Under the 2 mm floor plate of a cargo drone, this member joins a left and a right leg socket so that landings don't bend the plate. Each socket offers a solid tongue 21.8 mm wide and 11.8 mm high, lying level and reaching from 145 mm to 109 mm from the aircraft's mid-plane, with an M4 thread from above at 135 mm; the tongue's middle is 7.5 mm below the plate, and the body shell leaves 20 mm of depth there. In a hard level landing the leg at each end brings up 294 N from its skid, 271 mm from the mid-plane, and 120 of these members are needed a year.

At the screws the landing makes 294 N × 136 mm = 40 Nm. A closed section suits this, and the tongues can plug straight into it.

I saw 6061-T6 box tube, 25 × 15 mm with a 1.5 mm wall. Its 22 × 12 mm bore leaves 0.1 mm round each tongue for glue, but only at nominal size: extruded tube strays by a few tenths of a millimetre and its inner corners are rounded, so a tongue as drawn may not go in. Before the sockets are finished, measure the bore of the tube in hand, mill the tongues 0.2 mm narrower and lower than it, and chamfer their long edges by 0.5 mm. The 15 mm height fits the 20 mm of room.

The length is 290 mm, so the tube ends where the tongues' full section ends.

A 4.5 mm hole at 135 mm each way lets the socket screw through. It goes through the upper wall only, so the lower wall stays whole. The section modulus at the hole is about 445 mm³, which gives 90 MPa against 276 MPa yield, without counting the tongue inside.

CAD program (build123d, mm):

```python
"""Cross beam. It joins a left leg to a right one under the bottom plate, so that a landing doesn't bend the plate.
The origin is the tube's middle, on the aircraft's mid-plane and 7.5 mm below the plate; z points up."""

from build123d import *

CLEAR = {3: 3.4, 4: 4.5}
LEG_Y = 163
BEAM = (25, 15)
BEAM_WALL = 1.5
BEAM_END = 18
LEG_SCREWS = [(-5.5, 0), (5.5, 0), (0, -28)]
UP = (Align.CENTER, Align.CENTER, Align.MIN)
CUT = Mode.SUBTRACT

with BuildPart() as beam:
    with BuildSketch(Plane.XZ):
        Rectangle(*BEAM)
        Rectangle(*[side - 2 * BEAM_WALL for side in BEAM], mode=CUT)
    extrude(amount=LEG_Y - BEAM_END, both=True)
    with GridLocations(0, 2 * (LEG_Y + LEG_SCREWS[2][1]), 1, 2):
        Cylinder(CLEAR[4] / 2, BEAM[1], align=UP, mode=CUT)

result = beam.part
```
